- Lower bar of a parallelogram that keeps a tool head level; it also carries two cables.
- Datum: rear pin; x toward the front pin at 240 mm, z up from the line of pins.
- At each end a 26 mm wide knuckle sits between the bar's sides. Flanged bushes, 9 mm outside with 1.5 mm flanges, run on 6 mm pins.
- The upper bar comes down over this one, 34 mm wide inside. A 15 mm thick gas spring lies between the two, above the line of pins.
- End stops: 10 mm steel buttons on the upper bar's inner faces, from 13 to 17 mm off the middle. Seen from this bar they swing on a radius of 40 mm about (70, -8). They must be stopped at (98.3, 20.3) moving forward and (50, 26.6) moving back, with 250 N.
- Compression up to 500 N at the rear pin.
- Cable clips underneath at x 70 and 170, with M3 screws.
- 300 a year.

The widths settle the section. A 26 mm knuckle, two 1.5 mm flanges and two 2 mm walls make 33 mm, which leaves 0.5 mm a side inside the upper bar. A channel open at the top gives the gas spring its room.

I fold it from 2 mm DC01 sheet. At the rear pin each wall takes 250 N on a 9 mm bush: 250 / (9 × 2) = 14 MPa, little for steel and acceptable for a plastic bush. Steel also suits the stops. Two horns rise from each side, with faces square to the buttons' path, and the wall is hollowed where a button dips below its edge. So the stops cost only laser time.

The floor begins 16 mm from each pin to clear the knuckles, and the ends are rounded at 8 mm. Two 4.2 mm holes take press-in nuts for the clips. The pin holes are reamed in line after bending, since the bend would throw them out. Tumbling and powder coating finish it. The four pin holes and the two nut holes are plugged for the coating: a coat of 0.08 mm would close them by 0.16 mm, and neither bushes nor nuts would go in.

The model, in FreeCAD:

```python
"""Tie link."""

import math
import FreeCAD as App
import Part
from FreeCAD import Vector

LIFT_TRAVEL = (-30, 45)
LIFT_L = 240
LIFT_SPAN = 40
TIE_W, TIE_T, TIE_BEND, TIE_EAR, TIE_FLOOR, TIE_SIDE, TIE_NOTCH, TIE_TAPER = 33, 2, 2, 8, 12, 18, 16, 32
SLEEVE_D = 9
LIFT_STOP_AT = (70, -8)  # the stop buttons inside the lift link, which is the upper bar, measured from its own rear pin
LIFT_STOP_D = 10
HORN_OVER = 5
HORN_BACK = 40
HORN_R = 2
CLIPS_AT = (70, 170)
CLINCH = {3: (4.2, 6.3, 1.5), 4: (5.4, 7.9, 2)}  # self-clinching nuts: hole, body, height
X, Y, Z = Vector(1, 0, 0), Vector(0, 1, 0), Vector(0, 0, 1)


def polar(r, degrees):
    return r * math.cos(math.radians(degrees)), r * math.sin(math.radians(degrees))


def chain(steps):
    """A face from arcs (start, middle, end) and points, with straight lines between them."""
    edges = []
    for step, after in zip(steps, steps[1:] + steps[:1]):
        if len(step) == 3 and (step[0] - step[2]).Length > 1e-6:
            edges.append(Part.Arc(*step).toShape())
        if (step[-1] - after[0]).Length > 1e-6:
            edges.append(Part.LineSegment(step[-1], after[0]).toShape())
    return Part.Face(Part.Wire(edges))


def outline(*corners):
    """A face through corners (x, y) or (x, y, radius)."""
    points, steps = [Vector(c[0], c[1], 0) for c in corners], []
    for k, corner in enumerate(corners):
        here = points[k]
        if len(corner) == 2 or not corner[2]:
            steps.append((here,))
            continue
        back, ahead = (points[k - 1] - here).normalize(), (points[(k + 1) % len(points)] - here).normalize()
        half = back.getAngle(ahead) / 2
        leg, bulge = corner[2] / math.tan(half), corner[2] / math.sin(half) - corner[2]
        steps.append((here + back * leg, here + (back + ahead).normalize() * bulge, here + ahead * leg))
    return chain(steps)


def belt(*wheels):
    """The face inside a belt laid anticlockwise round wheels (x, y, radius); a negative radius is a hollow, 0 a sharp corner."""
    normals = [math.atan2(b[1] - a[1], b[0] - a[0]) - math.acos((a[2] - b[2]) / math.dist(a[:2], b[:2])) for a, b in zip(wheels, wheels[1:] + wheels[:1])]
    steps = []
    for k, (x, y, r) in enumerate(wheels):
        start, sense = normals[k - 1], math.copysign(1, r)
        wrap = sense * ((sense * (normals[k] - start)) % math.tau)
        steps.append(tuple(Vector(x + r * math.cos(start + wrap * f), y + r * math.sin(start + wrap * f), 0) for f in ((0, 0.5, 1) if r else (0,))))
    return chain(steps)


def pin_holes(width):
    return [(Vector(x, width / 2, 0), -Y, SLEEVE_D, width) for x in (0, LIFT_L)]


def horn(lift, sense):
    """The tooth on the tie link's side that a stop button meets at that lift, square to its path of radius LIFT_SPAN, and the button's room before it"""
    up, ahead = Vector(*polar(1, 90 - lift)), Vector(*polar(sense, -lift))
    touch = Vector(*LIFT_STOP_AT) + up * LIFT_SPAN + ahead * (LIFT_STOP_D / 2)
    tip, heel = touch + up * HORN_OVER, touch - up * (LIFT_STOP_D / 2 + 1)
    foot, toe = touch - up * (touch.y / up.y), heel - ahead * (LIFT_STOP_D * 2)
    return outline((foot.x, 0), (tip.x, tip.y, HORN_R), (tip.x + sense * HORN_BACK, 0)), outline((heel.x, heel.y, HORN_R), (tip.x, tip.y), (toe.x, toe.y))


def tie_side():
    """A side of the tie link above its bend, lying flat."""
    thick = Z * TIE_T
    side = belt((0, 0, TIE_EAR), (LIFT_L, 0, TIE_EAR), (LIFT_L - TIE_TAPER, TIE_SIDE - TIE_EAR, TIE_EAR), (TIE_TAPER, TIE_SIDE - TIE_EAR, TIE_EAR)).extrude(thick)
    for lift, sense in zip(LIFT_TRAVEL, (-1, 1)):
        tooth, room = horn(lift, sense)
        side = side.cut(room.extrude(thick)).fuse(tooth.extrude(thick))
    return side.removeSplitter()


# holes: at, along, diameter, depth
TIE_HOLES = [*pin_holes(TIE_W), *[(Vector(x, 0, -TIE_FLOOR), Z, CLINCH[3][0], TIE_T) for x in CLIPS_AT]]

half, inside = TIE_W / 2, TIE_W / 2 - TIE_T
floor = outline((-half, -TIE_EAR), (-half, -TIE_FLOOR, TIE_BEND + TIE_T), (half, -TIE_FLOOR, TIE_BEND + TIE_T), (half, -TIE_EAR),
                (inside, -TIE_EAR), (inside, TIE_T - TIE_FLOOR, TIE_BEND), (-inside, TIE_T - TIE_FLOOR, TIE_BEND), (-inside, -TIE_EAR))
link = floor.extrude(Z * (LIFT_L - 2 * TIE_NOTCH))
link.Placement = App.Placement(X * TIE_NOTCH, App.Rotation(Vector(1, 1, 1), 120))  # x to y, y to z, z to x
upright = tie_side().rotated(Vector(0, 0, 0), X, 90)
link = link.multiFuse([upright.translated(Y * y) for y in (half, -inside)]).removeSplitter()
link = link.cut([Part.makeCylinder(d / 2, depth, at, along) for at, along, d, depth in TIE_HOLES])

result = link
Part.show(result)
```
